- Job: closes the rear of one bay of a two-bay cabinet and keeps the carcass square.
- Datum: cabinet's middle, underside of its floor board; x outward, z up, mm.
- It lies on the flat rear edges of a 30 mm upright centred on x = 0, a side panel from x = 520 to 535, the floor board from z = 0 to 15, and a rim board from z = 766 to 866.
- The other bay's back meets it at x = 0.
- A 5 mm wall screw passes through at x = 342, z = 803.
- Inside, a swinging cradle comes within about 5 mm of the plane of those edges.
- The cabinet's depth is tight, and the wall is directly behind.
- The buyer fits it with hand tools.
- 20,000 a year, for the left and right bays alike.

A thin sheet fixed all round braces the frame, so I use 3 mm MDF, sawn to 533 × 828 mm. It adds only 3 mm to the depth. Nailed onto the rear edges it stays out of the cradle's path; set between the panels it would take 3 of the 5 mm left there.

The sheet starts at the cabinet's middle, with 15 mm of the upright to land on, and ends 2 mm short of the side's outer face, so that a sawing error does not show. It covers 13 mm of the floor board's edge and 64 mm of the rim.

The only other feature is a 5.5 mm hole for the wall screw. Both faces are alike, so the same piece turned round fits the other bay, and there is no left or right to mix up in the pack.

The model, in FreeCAD:

```python
"""Back.

x = 0 is the cabinet's middle; z = 0 is the sheet's lower edge, 2 mm above the brief's datum.
WALL_SCREW_Z and BACK_Z count from the room's floor, LEG_H below that datum.
"""

import FreeCAD as App
import Part
from FreeCAD import Vector

WIDTH = 1070
BOARD = 15
LEG_H = 140
OPENING_H = 400
BACK_T, BACK_INSET = 3, 2  # two nailed backs
WALL_SCREW_X, WALL_SCREW_Z = 342, 943
ROWS = (0, OPENING_H + BOARD)  # this and UPRIGHT_H count from the floor board's top
UPRIGHT_H = ROWS[1] + OPENING_H
BACK_W, BACK_H, BACK_Z = WIDTH / 2 - BACK_INSET, UPRIGHT_H + BOARD - BACK_INSET, LEG_H + BACK_INSET
SCREW_CLEAR = 5.5

sheet = Part.makeBox(BACK_W, BACK_T, BACK_H, Vector(0, -BACK_T / 2, 0))
screw_hole = Part.makeCylinder(
    SCREW_CLEAR / 2,
    2 * BACK_T,
    Vector(WALL_SCREW_X, -BACK_T, WALL_SCREW_Z - BACK_Z),
    Vector(0, 1, 0),
)

result = sheet.cut(screw_hole)
Part.show(result)
```
